The last gear of a micro servo turns the output shaft through 180 degrees and carries 0.39 N m at stall. In mm, heights from the underside of its teeth.

- Driven by a hardened 8-tooth pinion: module 0.3, 20 degrees, shift +0.55, at 5.65 centres, reaching up to 2.7. The reduction is 3.75.
- The shaft's stem is 3.95 h7 with two flats 3.02 apart. The gear must stay on it when the horn is pulled.
- Above, at 2.85, lies a ball bearing's inner ring, 5 across, to be clamped.
- Below, from -0.1 to -0.9, a fixed bronze plate carries the gear's weight and thrust. It has a slot of radius 2.2 to 3.8 over 220 degrees; its ends must stop the gear at 95 degrees each way.
- The case wall is 4.89 from the axis, and two ribs on it stand in to 4.76.

Yearly need: 200,000.

A plain gear could be cut from bar, but this one also needs a stop that reaches down into the plate. Metal injection moulding gives rim, hub and lug in one piece. The hole is then broached, the teeth are hobbed from that hole, and the 420 stainless is hardened.

The ratio asks for 30 teeth. The centres are 0.05 mm short of the pitch distance, so the shift is -0.72 and not the -0.55 that would cancel the pinion's. That makes 9.17 mm over the tips. The face is the full 2.7 mm, because the teeth carry 87 N.

The lug spans 30 degrees, radius 2.3 to 3.7 mm, and reaches 1 mm down, right through the plate. It stays inside the tooth roots at 3.9 mm, so the hob passes it.

A 5 mm hub stands 0.1 mm below the teeth to run on the plate, and 0.15 mm above to clamp the ring. The hole, 3.9 mm with flats 3 mm apart, is a press fit on the stem.

The model, in CadQuery:

```python
"""Output gear."""

import math
import cadquery as cq

STAGES = [(0.3, 7, 30, 0.8), (0.3, 8, 30, 0.8), (0.3, 8, 30, 1.2), (0.3, 8, 30, 2.7)]
PRESSURE_ANGLE, PINION_SHIFT = 20, 0.55
WHEEL_SHIFT = -PINION_SHIFT  # would cancel the pinion's shift if the centres were the full pitch distance
WHEEL_BACKLASH = 0.04
MESH_SET = 0.05  # the centres are this much shorter than the pitch distance
OUTPUT_SHIFT = round(WHEEL_SHIFT - MESH_SET / STAGES[3][0], 2)  # the output runs in close bearings, so its gear is that much smaller
LUG_R = (2.3, 3.7)
LUG_ANGLE = 30
LUG_H = 1
LUG_CORNER = 0.2
HUB_D, HUB_UNDER, HUB_OVER = 5, 0.1, 0.15  # the gear's hub runs on the plate and clamps the bearing's inner ring
STEM_D, STEM_FLATS = 3.9, 3  # the gear's hole


def level(z):
    return cq.Workplane("XY", origin=(0, 0, z))


def polar(radius, degrees):
    return radius * math.cos(math.radians(degrees)), radius * math.sin(math.radians(degrees))


def double_d(z, diameter, flats):
    r, y = diameter / 2, flats / 2
    x = math.sqrt(r**2 - y**2)
    return (
        level(z)
        .moveTo(-x, -y)
        .lineTo(x, -y)
        .threePointArc((r, 0), (x, y))
        .lineTo(-x, y)
        .threePointArc((-r, 0), (-x, -y))
        .close()
    )


def sector(z, inner, outer, angle):
    """Part of a ring about the origin, with its middle on +x: the stop lug."""
    half = angle / 2
    return (
        level(z)
        .moveTo(*polar(inner, -half))
        .lineTo(*polar(outer, -half))
        .threePointArc((outer, 0), polar(outer, half))
        .lineTo(*polar(inner, half))
        .threePointArc((inner, 0), polar(inner, -half))
        .close()
    )


def tooth_flank(module, teeth, shift, thinner):
    """One flank of an involute tooth from root to tip, as radii and degrees from the tooth's middle."""
    angle = math.radians(PRESSURE_ANGLE)
    base = module * teeth / 2 * math.cos(angle)
    root = module * (teeth - 2.5 + 2 * shift) / 2
    tip = module * (teeth + 2 + 2 * shift) / 2
    involute = lambda a: math.tan(a) - a
    half = (math.pi / 2 + 2 * shift * math.tan(angle) - thinner / module) / teeth + involute(angle)
    radii = [root, base, (base + tip) / 2, tip]
    return [(r, math.degrees(half - involute(math.acos(min(base / r, 1))))) for r in radii]


def toothed(teeth, flank, z=0):
    """The outline of a spur gear, with a tooth on +x."""
    pitch, (root, root_half), (tip, _) = 360 / teeth, flank[0], flank[-1]
    gear = level(z).moveTo(*polar(root, -root_half))
    for middle in (k * pitch for k in range(teeth)):
        up = [polar(r, middle - half) for r, half in flank]
        down = [polar(r, middle + half) for r, half in reversed(flank)]
        gear = (
            gear.lineTo(*up[1])
            .threePointArc(up[2], up[3])
            .threePointArc(polar(tip, middle), down[0])
            .threePointArc(down[1], down[2])
            .lineTo(*down[3])
            .threePointArc(polar(root, middle + pitch / 2), polar(root, middle + pitch - root_half))
        )
    return gear.close()


def output_gear(rim, face):
    """The output gear: a rim with the hub on both faces, the stop lug underneath and a hole with two flats."""
    height = HUB_UNDER + face + HUB_OVER
    hub = level(-HUB_UNDER).circle(HUB_D / 2).extrude(height)
    lug = sector(-LUG_H, *LUG_R, LUG_ANGLE).extrude(LUG_H).edges("|Z").fillet(LUG_CORNER)
    hole = double_d(-HUB_UNDER, STEM_D, STEM_FLATS).extrude(height)
    lead_in = cq.Solid.makeLoft(
        [
            double_d(face, STEM_D, STEM_FLATS).val(),
            double_d(face + HUB_OVER, STEM_D + 2 * HUB_OVER, STEM_FLATS + 2 * HUB_OVER).val(),
        ],
        True,
    )
    return rim.extrude(face).union(hub).union(lug).cut(hole).cut(cq.Workplane(obj=lead_in))


module, _, teeth, face = STAGES[3]

result = output_gear(toothed(teeth, tooth_flank(module, teeth, OUTPUT_SHIFT, WHEEL_BACKLASH)), face)
```
